Output of a steering servo, 200,000 a year. Datum: underside of its wheel, on the axis; mm, heights upward.

- Driven at 2.429:1 by a 7-tooth pinion: module 0.6, 25°, shift 0.25, tip Ø5.62, 7.25 away, from −0.15 to 4.1. Allow 0.04 backlash.
- Bearings: a fixed Ø3.2 post up to 2.2, which also takes thrust; a brass bore Ø6.1 from 4.25 to 5.55.
- Sensor shaft Ø1.5, two flats 1.1 apart from 2.25 to 4.45: turn it without play.
- Servo saver: Ø6.0, 48 serrations 0.12 deep, from 6.1 to 10.1; 2.3 thread-forming screw from the top, 5 deep.
- Travel ends at ±90°, against a wall 1.1 from the axis on the pinion's side, between −0.15 and −1.65. A fixed sleeve of radius 2.45 stands inside it.

Stall: 0.27 N m, and 18 N sideways at the tip. Damp.

Teeth, spline, stop and sensor socket all have to turn together, so I mould them as one piece. The teeth carry 271 N mm / 5.1 mm = 53 N, which calls for PA6-GF30.

The wheel has 17 teeth and is 4.15 mm thick. It never turns past 90 degrees, so the tooth gap opposite the pinion never meshes. I fill that gap and root a stop lug under it, 2.2 mm wide and 1.5 mm deep. The lug's side then meets the wall at exactly 90 degrees each way. A flat on the same spot takes the gate, and its stub stays inside the tip circle.

The bore has 0.04 mm of play on the post. The upper journal has 0.08 mm, because it swells with damp. Crush ribs in the flatted socket grip the sensor shaft. The screw's 1.9 mm pilot ends 0.5 mm above that socket.

The model, in CadQuery:

```python
"""Output gear."""

import math
import cadquery as cq


class Teeth:
    """Involute spur teeth, formed in the mould."""

    def __init__(self, module, pressure_angle, count, shift, tip_r, root_r, backlash=0.0):
        self.module = module
        self.pressure_angle = pressure_angle
        self.count = count
        self.shift = shift
        self.tip_r = tip_r
        self.root_r = root_r
        self.backlash = backlash


def involute(angle):
    return math.tan(angle) - angle


def mesh(module, pressure_angle, counts, centres, shift, tips, clearance):
    """A pinion with this shift, and the wheel that runs with it at these centres."""
    pressure = math.radians(pressure_angle)
    working = math.acos(module * sum(counts) / 2 * math.cos(pressure) / centres)
    both_shifts = sum(counts) * (involute(working) - involute(pressure)) / (2 * math.tan(pressure))
    return (
        Teeth(module, pressure_angle, counts[0], shift, tips[0], centres - tips[1] - clearance),
        Teeth(module, pressure_angle, counts[1], both_shifts - shift, tips[1], centres - tips[0] - clearance, BACKLASH),
    )


BACKLASH = 0.04
OUTPUT_CENTRES = 7.25
OUTPUT_WHEEL = mesh(0.6, 25, (7, 17), OUTPUT_CENTRES, shift=0.25, tips=(2.81, 5.57), clearance=0.1)[1]
TOP_H = 10.7
LEAD_IN = 0.3
SMALL_LEAD_IN = 0.15
COLLAR_H = 0.3
SEAT_MOUTH_H = 0.2
TOWER_D, TOWER_TOP = 3.2, 7.1  # its top is the lower journal and the thrust face of the output gear
END_PLAY = 0.05
GAP = 0.15
WHEEL_1_LEVEL = -1.5
WHEEL_1_T = 0.9
WHEEL_2_LEVEL = WHEEL_1_LEVEL + WHEEL_1_T + GAP
WHEEL_2_T = 2.35
WHEEL_3_LEVEL, WHEEL_3_T = WHEEL_2_LEVEL + WHEEL_2_T + GAP, 2.7
OUTPUT_LEVEL, OUTPUT_WHEEL_T = WHEEL_3_LEVEL + WHEEL_3_T + GAP, 4.15
LUG_W, LUG_H, LUG_INNER_R = 2.2, 1.5, 2.6  # under the wheel
GATE_FLAT_R = 5.05  # a flat on the rim, over the lug, keeps the stub of the gate inside the tip circle
CRUSH_RIB_R, CRUSH_RIB_H, CRUSH_RIB_PITCH = 0.15, 0.05, 0.56  # they take the play out of the flats
SPLINE_D, SPLINE_TEETH, SPLINE_DEPTH, SPLINE_EDGE_R = 6.0, 48, 0.12, 0.6  # serrations for the servo saver
SPLINE_TOP = 15.0
HORN_PILOT_D, HORN_MOUTH_D = 1.9, 2.7  # for a 2.3 thread-forming horn screw
HORN_PILOT_DEPTH = 5.0
BUSH_BORE = 6.1
JOURNAL_PLAY, BUSH_PLAY = 0.04, 0.08  # on the tower, and in the brass, where the nylon needs room to swell
POT_SHAFT_D = 1.5
POT_FLATS = 1.1
POT_FLATS_L = 2.2


def polar(radius, angle):
    return radius * math.cos(angle), radius * math.sin(angle)


def gear_outline(teeth):
    """The first tooth points to +x; each root is one arc, tangent to both flanks."""
    pressure = math.radians(teeth.pressure_angle)
    pitch_r, half_pitch = teeth.module * teeth.count / 2, math.pi / teeth.count
    base_r = pitch_r * math.cos(pressure)
    thickness = teeth.module * (math.pi / 2 + 2 * teeth.shift * math.tan(pressure)) - teeth.backlash

    def half_tooth(radius):
        return thickness / (2 * pitch_r) + involute(pressure) - involute(math.acos(min(base_r / radius, 1)))

    def root_arc(centre_r):
        """For an arc about this point of the gap: its radius, and where it meets the flank, which is radial inside the base circle."""
        gap = half_pitch - half_tooth(base_r)
        if centre_r * math.cos(gap) <= base_r:
            return centre_r * math.sin(gap), centre_r * math.cos(gap)
        radius = base_r * (half_pitch - half_tooth(centre_r))
        return radius, math.hypot(base_r, math.sqrt(centre_r**2 - base_r**2) - radius)

    centre_r = teeth.root_r
    for _ in range(40):
        centre_r = teeth.root_r + root_arc(centre_r)[0]
    foot_r = root_arc(centre_r)[1]
    radii = [foot_r + (teeth.tip_r - foot_r) * part for part in (0, 0.1, 0.3, 0.6, 1)]
    foot = half_tooth(foot_r)

    outline = cq.Workplane("XY").moveTo(*polar(foot_r, -foot))
    for k in range(teeth.count):
        middle = 2 * half_pitch * k
        rising, falling = ([polar(r, middle + side * half_tooth(r)) for r in radii] for side in (-1, 1))
        outline = (
            outline.spline(rising[1:], includeCurrent=True)
            .threePointArc(polar(teeth.tip_r, middle), falling[-1])
            .spline(falling[-2::-1], includeCurrent=True)
            .threePointArc(
                polar(teeth.root_r, middle + half_pitch),
                polar(foot_r, middle + 2 * half_pitch - foot),
            )
        )
    return outline.close()


def spline_outline(z):
    """Fine serrations with rounded crests and roots."""
    pitch, tip_r = math.tau / SPLINE_TEETH, SPLINE_D / 2
    mean_r, root_r = tip_r - SPLINE_DEPTH / 2, tip_r - SPLINE_DEPTH
    outline = cq.Workplane("XY", origin=(0, 0, z)).moveTo(*polar(mean_r, -pitch / 4))
    for k in range(SPLINE_TEETH):
        middle = pitch * k
        outline = outline.threePointArc(polar(tip_r, middle), polar(mean_r, middle + pitch / 4)).threePointArc(
            polar(root_r, middle + pitch / 2), polar(mean_r, middle + 3 * pitch / 4)
        )
    return outline.close()


spline_foot = TOP_H + COLLAR_H - OUTPUT_LEVEL
top = SPLINE_TOP - OUTPUT_LEVEL
journal = cq.Workplane("XY").circle((BUSH_BORE - BUSH_PLAY) / 2).extrude(spline_foot)
crown = cq.Workplane("XY").circle(SPLINE_D / 2 + END_PLAY).extrude(top).faces(">Z").edges().fillet(SPLINE_EDGE_R)
serrations = spline_outline(spline_foot).extrude(top - spline_foot).intersect(crown)
gear = (
    gear_outline(OUTPUT_WHEEL)
    .extrude(OUTPUT_WHEEL_T)
    .union(journal)
    .union(serrations)
    .faces(">Z")
    .workplane(origin=(0, 0, top))
    .cskHole(HORN_PILOT_D, HORN_MOUTH_D, 90, depth=HORN_PILOT_DEPTH)
)

# Stop lug under the wheel, rooted in a filled gap that never comes into mesh
tip_r, half_pitch = OUTPUT_WHEEL.tip_r, math.pi / OUTPUT_WHEEL.count
filled_gap = (
    cq.Workplane("XY")
    .lineTo(*polar(tip_r, math.pi - half_pitch))
    .threePointArc((-tip_r, 0), polar(tip_r, math.pi + half_pitch))
    .close()
    .extrude(OUTPUT_WHEEL_T)
)
lug = (
    cq.Workplane("XY")
    .center(-tip_r / 2, 0)
    .rect(tip_r, LUG_W)
    .extrude(-LUG_H)
    .cut(cq.Workplane("XY").circle(LUG_INNER_R).extrude(-LUG_H))
)
gate_flat = cq.Workplane("YZ", origin=(-GATE_FLAT_R, 0, 0)).rect(4 * tip_r, 4 * tip_r).extrude(-tip_r)
gear = gear.union(filled_gap).union(lug).cut(gate_flat)

# Bore that runs on the tower, and above it the socket for the flats of the potentiometer shaft
bore_r, bore_depth = (TOWER_D + JOURNAL_PLAY) / 2, TOWER_TOP + END_PLAY - OUTPUT_LEVEL
socket_plane = cq.Workplane("XY", origin=(0, 0, bore_depth))
socket_depth = POT_FLATS_L + GAP
crush_ribs = (
    socket_plane.rarray(CRUSH_RIB_PITCH, POT_FLATS + 2 * (CRUSH_RIB_R - CRUSH_RIB_H), 2, 2)
    .circle(CRUSH_RIB_R)
    .extrude(socket_depth)
)
socket = (
    socket_plane.circle(POT_SHAFT_D / 2)
    .extrude(socket_depth)
    .intersect(socket_plane.rect(2 * POT_SHAFT_D, POT_FLATS).extrude(socket_depth))
    .cut(crush_ribs)
)
gear = (
    gear.cut(cq.Workplane("XY").circle(bore_r).extrude(bore_depth))
    .cut(cq.Workplane(obj=cq.Solid.makeCone(bore_r + LEAD_IN, bore_r, SEAT_MOUTH_H)))
    .cut(socket)
    .cut(
        cq.Workplane(
            obj=cq.Solid.makeCone(
                POT_SHAFT_D / 2 + SMALL_LEAD_IN, POT_FLATS / 2, LEAD_IN, pnt=cq.Vector(0, 0, bore_depth)
            )
        )
    )
)

result = gear
```
